A blue light shows people which way a mobile robot is about to drive. It shines through a notch in the lower edge of the robot's round plastic shell; this part fills that notch. The origin is on the robot's axis at the shell's lower edge; forward is -y.

- Shell wall: 293 mm outside radius at the edge, leaning inward by 3 degrees, 3 mm thick.
- Notch: x -50 to -186 at the edge, narrowing to x -70 to -169 at 17 mm height, with upper corners of R12.
- Light board: 58 x 16 mm, upright, facing outward, 25 degrees from straight ahead toward -x. Its front face lies 279 mm from the axis, from z 2 to 18, and its ends are free for fixing.
- The outside must be flush with the shell, and no single LED should show as a dot.
- 200 a year.

The face is part of a leaning cone with a sloping outline, and 200 a year don't pay for a mould. I print it in translucent resin, which scatters the light.

The body follows the shell's outside and fills the notch with a gap of 0.3 mm at the top and about 0.5 mm at the sloping ends. Behind the wall a rim rises 7 mm above the notch. It is glued to the shell's inside with a 0.1 mm bond line, so no screw shows.

Two lands, 4 mm wide and 58 mm apart over their outsides, reach back to the light board and hold it by its ends. The lens's inner face lies 5.5 mm inside the shell's surface. That leaves about 8 mm between board and lens, in which the LEDs' light spreads before it enters the resin.

The part in OpenSCAD (millimetres):

```openscad
// Left base lens.

$fn = 720;

BASE_R = 293;
SHELL_T = 3;
DRAFT = 3;
LENS_ANGLE = 25;  // degrees from straight ahead
LENS_FOOT = [50, 186];  // x of its ends
LENS_TOP = [70, 169];
LENS_H = 17;
LIGHT_SIZE = [58, 16];
SIDES = [1, -1];

GLUE = 0.1;  // bond line
LENS_BACK = 279;

// A box between the limits given for each axis.
module block(x, y, z) {
    translate([min(x), min(y), min(z)])
        cube([abs(x[1] - x[0]), abs(y[1] - y[0]), abs(z[1] - z[0])]);
}

// The right one, seen from the front; only its top corners are round.
module lens_outline(gap = 0, radius = 12) {
    h = LENS_H - gap;
    foot = [LENS_FOOT[0] + 2 * gap, LENS_FOOT[1] - 2 * gap];
    top = [LENS_TOP[0] + 2 * gap, LENS_TOP[1] - 2 * gap];
    low = top + 3 * (foot - top);  // the sides run on below the foot, where they are cut off

    intersection() {
        offset(r = radius) offset(delta = -radius)
            polygon([[low[0], -2 * h], [low[1], -2 * h], [top[1], h], [top[0], h]]);
        translate([low[0], 0]) square([low[1] - low[0], 2 * h]);
    }
}

// The cone of the shell's round wall, inset from its outside.
module skirt(inset) {
    lean = tan(DRAFT);
    translate([0, 0, -10])
        cylinder(h = 100, r1 = BASE_R - inset + 10 * lean, r2 = BASE_R - inset - 90 * lean);
}

// A light guide that fills the notch in the shell's edge; its rim is glued inside the wall.
module right_base_lens() {
    difference() {
        union() {
            intersection() {
                translate([0, -200, 0]) rotate([90, 0, 0])
                    linear_extrude(100) lens_outline(gap = 0.3);
                skirt(0);
            }
            intersection() {
                block(LENS_TOP, [-300, -200], [0, LENS_H + 7]);
                skirt(SHELL_T + GLUE);
            }
        }
        skirt(SHELL_T + 2.5);
    }
    rotate([0, 0, LENS_ANGLE])  // lands for the light board
        for (s = SIDES)
            block([s * (LIGHT_SIZE[0] / 2 - 4), s * LIGHT_SIZE[0] / 2], [-287, -LENS_BACK], [2, 2 + LIGHT_SIZE[1]]);
}

mirror([1, 0, 0]) right_base_lens();
```
